This is the top plate of a quadcopter's hub. It ties four arm roots together and carries the electronics. 50 a year.

Datum: plate centre, seen from above, x to the left as the aircraft flies, y aft. Arms lie on the diagonals.
- Each root: M3 screws 92 and 118 mm out, 8 to each side of the arm's line; 3 mm dowels on the line at 92 and 118. A lower plate has dowels of its own at the same places.
- Each root pushes inward with up to 1.3 kN.
- M3 spacers at (±24, ±108); M4 leg bolts at (±88.3, ±14).
- M3 fixings for units at (-51, ±19), (51, ±24), (0, 70) and (0, 98), with no access from below.
- An autopilot, 44 x 94, is stuck on the centre.
- Fingers must reach a plug under the plate 66 out on each diagonal; antenna leads rise at (±80, 0).
- It drops in between lugs at x = ±100 and sloping walls through (±100, ±72.5) and (±60, ±127).

The push from the arms sets the material. If the screws slip, one dowel takes 1,320 N on 3 x 2 mm, or 220 MPa. That is close to what 6061 stands, so the plate is 2 mm 7075, cut by laser.

Two dowels in two round holes would fight over small errors of pitch. The outer dowel gets a 3.1 mm hole, and the inner one a slot 1 mm longer, along the arm. Both are finished on the mill.

The outline is an octagon, 198 x 240 mm, which clears the lugs and walls by about 1 mm. The units' screws go into clinch nuts, in 4.2 mm holes, because nobody can hold a nut underneath. Four 30 mm holes let fingers reach the arm plugs, and two 16 mm holes pass the antenna leads. Four windows with rounded corners save weight, and leave the metal round the roots whole.

CAD program (build123d, mm):

```python
"""Upper plate."""

import math
from build123d import *

CLEAR = {2: 2.4, 2.5: 2.9, 3: 3.4, 4: 4.5}  # ISO 273 medium


def quad(x, y):
    return [(x, y), (-x, y), (-x, -y), (x, -y)]


def pair(x, y):
    return [(-x, y), (x, y)]


ARM_Z = 445
ARM_ANGLES = {"front right": 225, "front left": 315, "rear left": 45, "rear right": 135}  # right and left as the aircraft flies
FOLD_S = 178
PLATE_T, PLATE_GAP = 2, 30
LOWER_Z = -PLATE_GAP / 2 - PLATE_T
UPPER_CORNERS = [(99, 72), (64, 120)]
PLATE_CORNER_R = 5
UPPER_WINDOWS = [((0, 0), 24, 60, 8), ((0, -78), 64, 44, 10), *[(p, 22, 36, 8) for p in pair(27, 80)]]
FINGER_HOLE_S, FINGER_HOLE_D = 66, 30  # over each arm's plug
AERIAL_HOLES, AERIAL_HOLE_D = pair(80, 0), 16
SPACERS = quad(24, 108)
CLINCH_HOLE = 4.2  # for M3 clinch nuts
RTK, RTK_AT, RADIO, RADIO_AT, RECEIVER, RECEIVER_AT = (40, 50, 14), (-51, 0), (40, 60, 16), (51, 0), (24, 40, 10), (0, 84)
AVIONICS = {"RTK receiver": (RTK_AT, RTK), "Radio": (RADIO_AT, RADIO), "Control receiver": (RECEIVER_AT, RECEIVER)}
AVIONICS_INSET = 6
COLLAR_X = (-86, -60)
ROOT_SCREWS = [(x, y) for x in COLLAR_X for y in (-8, 8)]
ROOT_DOWELS = [(x, 0) for x in COLLAR_X]  # they set the root between the plates, and back the grip of its screws
DOWEL_HOLE, DOWEL_SLOT = 3.1, 1  # each plate has a hole for the outer dowel and a slot for the inner one, with room for the errors of all three pieces
SKID_X = 250
PAD_D = 28
SKID_Z = PAD_D / 2
LEG_ANGLE = 20
LEG_L = (ARM_Z + LOWER_Z - SKID_Z) / math.cos(math.radians(LEG_ANGLE))
LEG_X = SKID_X - LEG_L * math.sin(math.radians(LEG_ANGLE))
SOCKET_SCREWS = [(x, y) for x in (-11, 6) for y in (-14, 14)]


def round_holes(points, d, mode=Mode.SUBTRACT):
    with Locations(*points):
        Circle(d / 2, mode=mode)


def windows(openings, mode=Mode.SUBTRACT):
    """Rounded openings, each as (place, width, height, corner radius)."""
    for place, w, h, r in openings:
        with Locations(place):
            RectangleRounded(w, h, r, mode=mode)


def outline(points):
    with BuildLine() as line:
        Polyline(*points, close=True)
    make_face(line.edges())


def on_arms(points, s=0):
    """Plan places of points that are given along and across each arm."""
    return [tuple(Vector(s + x, y).rotate(Axis.Z, a))[:2] for a in ARM_ANGLES.values() for x, y in points]


def both_sides(points):
    """Plan places of points that are given for the +x side, and turned half round for the other."""
    return points + [(-x, -y) for x, y in points]


def octagon(side, end):
    half = [(side[0], -side[1]), side, end, (-end[0], end[1])]
    return both_sides(half)


def leg_bolts(screws):
    return both_sides([(LEG_X + x, y) for x, y in screws])


def avionics_screws(size):
    return [(0, s * (size[1] / 2 - AVIONICS_INSET)) for s in (-1, 1)]


DOWEL_SLOTS, DOWEL_HOLES = (on_arms([place], FOLD_S) for place in ROOT_DOWELS)
AVIONICS_NUTS = [(place[0] + x, place[1] + y) for place, size in AVIONICS.values() for x, y in avionics_screws(size)]


def dowel_seats():
    round_holes(DOWEL_HOLES, DOWEL_HOLE)
    for place, angle in zip(DOWEL_SLOTS, ARM_ANGLES.values()):
        with Locations(place):
            SlotCenterToCenter(DOWEL_SLOT, DOWEL_HOLE, rotation=angle, mode=Mode.SUBTRACT)


with BuildPart() as plate:
    with BuildSketch() as flat:
        outline(octagon(*UPPER_CORNERS))
        fillet(flat.vertices(), PLATE_CORNER_R)
        windows(UPPER_WINDOWS)
        round_holes(on_arms([(FINGER_HOLE_S, 0)]), FINGER_HOLE_D)
        round_holes(AERIAL_HOLES, AERIAL_HOLE_D)
        round_holes(leg_bolts(SOCKET_SCREWS[:2]), CLEAR[4])
        round_holes(on_arms(ROOT_SCREWS, FOLD_S) + SPACERS, CLEAR[3])
        round_holes(AVIONICS_NUTS, CLINCH_HOLE)
        dowel_seats()
    extrude(amount=PLATE_T)

result = plate.part
```
